A toothed belt drives the front wheel of a throwable robot. Its pulley must slip on the axle when a landing jerks the wheel.

- Belt: T5, 6 mm wide. The other pulley has 12 teeth and must turn at the same speed.
- Axle: 8 mm, with two flats. The pulley must be able to turn on it.
- Friction washers, 14 mm outside and 8.25 mm inside, press on both ends with 220 N. The outer washer's face is the datum; the inner one's lies 9.8 mm from it, and the belt's middle 6.55 mm.
- A loose flange behind the inner washer guides that edge of the belt. Nothing guides the other edge yet.
- Slip at about 0.75 N m; the belt then pulls 79 N.
- Chamber: 22.6 mm across. The axle lies 0.6 mm off its centre from the datum to 3.6 mm inward, and up to 0.85 mm off beyond that.
- Runs dry. 400 needed each year.

Torque enters only through the end faces, so the bore is plain and round, 8.04 mm, and the axle's flats do not drive it. Two faces at 5.7 mm mean radius and friction 0.3 give 2 · 0.3 · 220 · 0.0057 = 0.75 N m.

Equal speed asks for 12 teeth. Their roots lie on 14.3 mm, so a full 14 mm friction face fits inside them. The toothed part is 6.5 mm wide for the 6 mm belt.

A flange 20.8 mm across and 0.8 mm thick, in one piece with the teeth, guides the open edge. It lies 2.5 to 3.3 mm from the datum, where the axle is 0.6 mm off centre, and clears the chamber by 0.3 mm. Beyond it a 14 mm hub reaches the outer washer, which makes the length 9.8 mm and puts the belt in line.

The pulley is turned and reamed from 7075-T6. Its round tooth roots are drilled and the flanks milled. Hard anodising protects the faces that slip.

The model, in FreeCAD:

```python
"""Front pulley. Its bore is round: the friction washers carry its torque.

z = 0 is the inner washer's face and z runs outward; the brief's datum, the outer washer's face, lies at z = 9.8.
"""

import math
import FreeCAD as App
import Part
from FreeCAD import Vector

BELT_PITCH = 5
BELT_LAND = 0.43
PULLEY_TEETH, PULLEY_W, GROOVE_D, GROOVE_AT, GROOVE_FLANK, TOOTH_TIP_R = 12, 6.5, 2.1, 8.2, 25, 0.5
PITCH_R = PULLEY_TEETH * BELT_PITCH / (2 * math.pi)
FLANGE_D, FLANGE_T = 20.8, 0.8
CLUTCH_D = 14
FRICTION_T = 0.5
REAR_STACK_H = 3
GEAR_X = 30.6
GEAR_W = 4
FLANGE_X = GEAR_X + GEAR_W + FRICTION_T
PULLEY_X, PULLEY_L = FLANGE_X + FLANGE_T, PULLEY_W + FLANGE_T
STACK_X = PULLEY_X + PULLEY_L
THRUST_X = STACK_X + REAR_STACK_H
FRONT_PULLEY_L = THRUST_X - FRICTION_T - PULLEY_X
AXLE_D = 8
AXLE_PLAY = 0.04
Z = Vector(0, 0, 1)


def pulley_teeth():
    r, flank = GROOVE_D / 2, math.radians(GROOVE_FLANK)
    outer_r = PITCH_R - BELT_LAND
    step = 360 / PULLEY_TEETH
    along = Vector(math.cos(flank), math.sin(flank), 0)
    across = Vector(-math.sin(flank), math.cos(flank), 0)
    groove = Vector(GROOVE_AT, 0, 0)

    # the tip round touches the flank and the outer circle
    offset = r + TOOTH_TIP_R
    run = math.sqrt((outer_r - TOOTH_TIP_R) ** 2 - (offset + groove.dot(across)) ** 2) - groove.dot(along)
    centre = groove + across * offset + along * run
    outward = centre * (1 / centre.Length)
    bisector = outward - across
    low = groove + across * r
    high = low + along * run
    middle = centre + bisector * (TOOTH_TIP_R / bisector.Length)
    tip = outward * outer_r

    def opposite(p):
        return Vector(p.x, -p.y, 0)

    half = math.radians(step / 2)
    land = Vector(outer_r * math.cos(half), outer_r * math.sin(half), 0)
    next_tip = App.Rotation(Z, step).multVec(opposite(tip))

    # straight flanks and a round root
    tooth = [
        Part.Arc(opposite(tip), opposite(middle), opposite(high)).toShape(),
        Part.LineSegment(opposite(high), opposite(low)).toShape(),
        Part.Arc(opposite(low), Vector(GROOVE_AT - r, 0, 0), low).toShape(),
        Part.LineSegment(low, high).toShape(),
        Part.Arc(high, middle, tip).toShape(),
        Part.Arc(tip, land, next_tip).toShape(),
    ]
    edges = [e.rotated(Vector(), Z, (i + 0.5) * step) for i in range(PULLEY_TEETH) for e in tooth]
    return Part.Face(Part.Wire(edges))


def flanged_teeth():
    teeth = pulley_teeth().extrude(Vector(0, 0, PULLEY_W))
    flange = Part.makeCylinder(FLANGE_D / 2, FLANGE_T, Vector(0, 0, PULLEY_W))
    return teeth.fuse(flange)


pulley = flanged_teeth().fuse(Part.makeCylinder(CLUTCH_D / 2, FRONT_PULLEY_L)).removeSplitter()
bore = Part.makeCylinder((AXLE_D + AXLE_PLAY) / 2, FRONT_PULLEY_L + 2, Vector(0, 0, -1))

result = pulley.cut(bore)
Part.show(result)
```
